Four of these hold a cooler down on a processor socket, so we need 6,000 a year. A fitter starts them by hand, then tightens them with a hexagon key from above.

Measure from the top of the stud's 5 mm shoulder. From there the stud tapers at 30 degrees to its axis, down to an M4 x 0.7 thread, and ends at 7 mm. A loose washer, 9 mm outside with a 5.3 mm bore, has its upper face at the same zero level. The nut presses on it with up to 300 N.

The nut must come to a definite stop on the stud's taper, because that height sets the socket's spring load.

Everything sits in a well 9.4 mm wide, whose rim is at 14.5 mm. Nothing may stand above the rim. Air in the server is dry and warm.

A sleeve rather than a plain nut, because the key has to reach it down a narrow well. At 14 mm long it ends 0.5 mm below the rim. Its 7.6 mm diameter leaves 0.9 mm all round and still covers the washer's bore.

The mouth has a 60 degree cone, 5 mm wide at the face, that matches the stud's taper and makes the stop. The M4 thread runs to 8.5 mm, past the stud's tip, and engages about 6.1 mm.

The hexagon is 4.1 mm across flats, to take a 4 mm key after plating, and 3.5 deep. A 4.2 mm pilot goes 1 mm deeper, so the broach has somewhere to leave its chips. At the hexagon's corners 1.4 mm of wall remains.

Free-cutting brass suits turning, tapping and broaching from bar. The outside is knurled for the fingers, both ends are chamfered 0.3 mm, and the nut is nickel plated.

The part in CadQuery (millimetres):

```python
"""Mounting nut."""

import math
import cadquery as cq

POINT = math.tan(math.radians(31))  # a 118 degree drill's point, per mm of radius
NUT_D, NUT_EDGE, NUT_KEY = 7.6, 0.3, 4.1  # takes a 4 mm key after plating
NUT_L = 14
STUD_D, STUD_PITCH, NUT_THREAD, KEY_DEPTH, KEY_PILOT, PILOT_DEPTH = 4, 0.7, 8.5, 3.5, 4.2, 4.5  # M4 studs
SHOULDER_D = 5
TAPER = 30
TAPER_H = (SHOULDER_D - STUD_D) / 2 / math.tan(math.radians(TAPER))

# A sleeve with a hexagon socket above the thread; the diamond knurl that the lathe rolls on is drawn plain
core_r = (STUD_D - STUD_PITCH) / 2
pilot_z = NUT_L - PILOT_DEPTH
bore = (
    cq.Workplane("XZ")
    .polyline([
        (0, 0),
        (SHOULDER_D / 2, 0),
        (STUD_D / 2, TAPER_H),
        (STUD_D / 2, NUT_THREAD),
        (core_r, NUT_THREAD),
        (core_r, pilot_z - POINT * (KEY_PILOT / 2 - core_r)),
        (KEY_PILOT / 2, pilot_z),
        (KEY_PILOT / 2, NUT_L),
        (0, NUT_L),
    ])
    .close()
    .revolve(360, (0, 0, 0), (0, 1, 0))
)
socket = (
    cq.Workplane("XY", origin=(0, 0, NUT_L))
    .polygon(6, NUT_KEY / math.cos(math.radians(30)))
    .extrude(-KEY_DEPTH)
)
nut = (
    cq.Workplane("XY")
    .circle(NUT_D / 2)
    .extrude(NUT_L)
    .edges("%CIRCLE")
    .chamfer(NUT_EDGE)
    .cut(bore)
    .cut(socket)
)

result = nut
```
